A drive wheel's fork hangs from this turntable, which a pinion steers. Datum: steering axis at the underside; Z up, Y toward the motor.

- Slewing ring: 180 outside, bore 80, stands at Z 20; eight M8 on 162, first at 22.5°.
- Pinion: module 2.5, 18 teeth, 135 away at +X with the wheel straight, Z 23 to 45; ratio 5:1. Steering ±120°, hard stops at 126°.
- Fork cheeks bear underneath at Y ±36 to ±56, with their holes at Y ±46. Motor cheek: M10 threads at X ±50, 8 mm dowels at ±66. Outer cheek: M10 screws from below at X ±66, dowels at ±53.
- Cables rise through a 44 wide notch in the motor cheek; their saddle takes M4 at X ±30, Y 0.
- At −X: a radial 12 mm stop dowel at Z 10, and a gap for inductive switches at radius 100, Z 45.
- Room: 272 diameter, Z 47; in it two fixed 16 mm stop pins at radius 125, ±47.5° from +X, reach down to Z 2.
- 6.9 kN; 280 N·m, 560 peak; 120 a year.

Height is short, so gear and turntable are one dish. The slewing ring sits inside the toothed rim, on a 20 mm web, and the rim ends at 44 mm, 3 mm under the fixed structure.

The 5:1 ratio gives 90 teeth, 20 mm wide. At 560 N·m the tooth force is 5.0 kN, and bending is about 5,000 / (20 × 2.5 × 0.44) = 227 MPa, which suits 42CrMo4. Below the teeth the body steps in to 200 mm, under the root diameter, so the hob runs out freely.

It is turned from bar, then milled, drilled and hobbed on the ring's seat, which keeps the teeth true to the bearing.

The motor cheek's screw heads lie under the ring, so they sink 10.5 mm into the web. A 44 × 94 mm slot, offset toward the motor, passes the cables. A slot 12 mm deep in the rim gives the switches their gap. It leaves only 2.4 mm behind the tooth roots at −X, but the stops keep those teeth from ever reaching the pinion.

The part in CadQuery (millimetres):

```python
"""Steering gear. The turntable: a dish round the slewing ring, with the fork under it."""

import math
import cadquery as cq


def polar(r, angle):
    return r * math.cos(math.radians(angle)), r * math.sin(math.radians(angle))


def ring(diameter, count, start=0):
    """A bolt circle."""
    return [polar(diameter / 2, start + k * 360 / count) for k in range(count)]


PIN_GRIP = 0.03
CHEEK = 20
CHEEK_IN = 36
CHEEK_Y = CHEEK_IN + CHEEK / 2
CHEEK_DOWEL = (8, 32)
CHEEK_SCREWS, OUTER_CHEEK_SCREWS, MOTOR_CHEEK_DOWELS, OUTER_CHEEK_DOWELS = ([(-x, y), (x, y)] for x, y in ((50, CHEEK_Y), (66, -CHEEK_Y), (66, CHEEK_Y), (53, -CHEEK_Y)))
CABLE_SLOT = (44, 94, 25)  # width, length, offset toward the motor
SADDLE_SCREWS = [(-30, 0), (30, 0)]
MODULE = 2.5
GEAR_TEETH = 90
GEAR_FACE = 20
BACKLASH = 0.12
GEAR_WEB, GEAR_HEIGHT, GEAR_STEP = 20, 44, 200
SLEW_OUTSIDE = 180
SLEW_OUTER_SCREWS = ring(162, 8, 22.5)
DOG, DOG_Z, DOG_DEPTH, LIMIT_RADIUS = (12, 50), 10, 18, 100
LIMIT_MARK = (14, 20, 12)
CLEAR = {3: 3.4, 4: 4.5, 5: 5.5, 6: 6.6, 8: 9, 10: 11, 12: 13.5, 16: 17.5}
EDGE = 0.5  # lead-in chamfer


def half_tooth(pitch, r, backlash):
    """Half the angle of an involute tooth of 20 degrees at radius r."""
    pressure = math.radians(20)
    roll = math.acos(min(pitch * math.cos(pressure) / r, 1))
    return math.degrees((math.pi * MODULE / 2 - backlash) / (2 * pitch) + math.tan(pressure) - pressure - math.tan(roll) + roll)


def gear_outline(teeth):
    """Involute spur teeth; the first stands on +X."""
    pitch = MODULE * teeth / 2
    root, tip = pitch - 1.25 * MODULE, pitch + MODULE

    def half(r):
        return half_tooth(pitch, r, BACKLASH)

    step = 360 / teeth
    radii = [root + (tip - root) * k / 4 for k in range(5)]
    outline = cq.Workplane("XY").moveTo(*polar(root, -half(root)))
    for k in range(teeth):
        a = k * step
        outline = (
            outline.spline([polar(r, a - half(r)) for r in radii[1:]], includeCurrent=True)
            .threePointArc(polar(tip, a), polar(tip, a + half(tip)))
            .spline([polar(r, a + half(r)) for r in radii[-2::-1]], includeCurrent=True)
            .threePointArc(polar(root, a + step / 2), polar(root, a + step - half(root)))
        )
    return outline.close()


CHEEK_COUNTERBORE = (18, 10.5)
GEAR_TAPS = {8: SLEW_OUTER_SCREWS, 10: OUTER_CHEEK_SCREWS, 4: SADDLE_SCREWS}

step_r = GEAR_STEP / 2
tip_r = MODULE * (GEAR_TEETH + 2) / 2
bore_r = (SLEW_OUTSIDE + 0.15) / 2
step_z = GEAR_HEIGHT - GEAR_FACE

part = (
    cq.Workplane("XZ")
    .polyline([
        (0, 0),
        (step_r - EDGE, 0),
        (step_r, EDGE),
        (step_r, step_z),
        (tip_r - EDGE, step_z),
        (tip_r, step_z + EDGE),
        (tip_r, GEAR_HEIGHT - EDGE),
        (tip_r - EDGE, GEAR_HEIGHT),
        (bore_r + EDGE, GEAR_HEIGHT),
        (bore_r, GEAR_HEIGHT - EDGE),
        (bore_r, GEAR_WEB),
        (0, GEAR_WEB),
    ])
    .close()
    .revolve(360, (0, 0), (0, 1))
)

cable_slot = (
    cq.Workplane("XY")
    .center(0, CABLE_SLOT[2])
    .slot2D(CABLE_SLOT[1], CABLE_SLOT[0], 90)
    .extrude(GEAR_WEB)
)
part = part.cut(cable_slot)

web = cq.Workplane("XY", origin=(0, 0, GEAR_WEB))
part = part.copyWorkplane(web).pushPoints(CHEEK_SCREWS).cboreHole(CLEAR[10], *CHEEK_COUNTERBORE)
for size, spots in GEAR_TAPS.items():
    part = part.copyWorkplane(web).pushPoints(spots).hole(size)
part = part.copyWorkplane(web).pushPoints(MOTOR_CHEEK_DOWELS + OUTER_CHEEK_DOWELS).hole(CHEEK_DOWEL[0])

limit_mark = (
    cq.Workplane("XY", origin=(-LIMIT_RADIUS, 0, GEAR_HEIGHT))
    .slot2D(LIMIT_MARK[1], LIMIT_MARK[0], 90)
    .extrude(-LIMIT_MARK[2])
)
part = part.cut(limit_mark)

# The dog's hole ends in the drill's point.
dog_r = (DOG[0] - PIN_GRIP) / 2
dog_end = DOG_DEPTH + 1
dog_hole = (
    cq.Workplane("XY", origin=(-GEAR_STEP / 2, 0, DOG_Z))
    .polyline([(0, 0), (0, dog_r), (dog_end, dog_r), (dog_end + dog_r * math.tan(math.radians(20)), 0)])
    .close()
    .revolve(360, (0, 0), (1, 0))
)
part = part.cut(dog_hole)

teeth = gear_outline(GEAR_TEETH).extrude(GEAR_HEIGHT)
result = part.intersect(teeth)
```
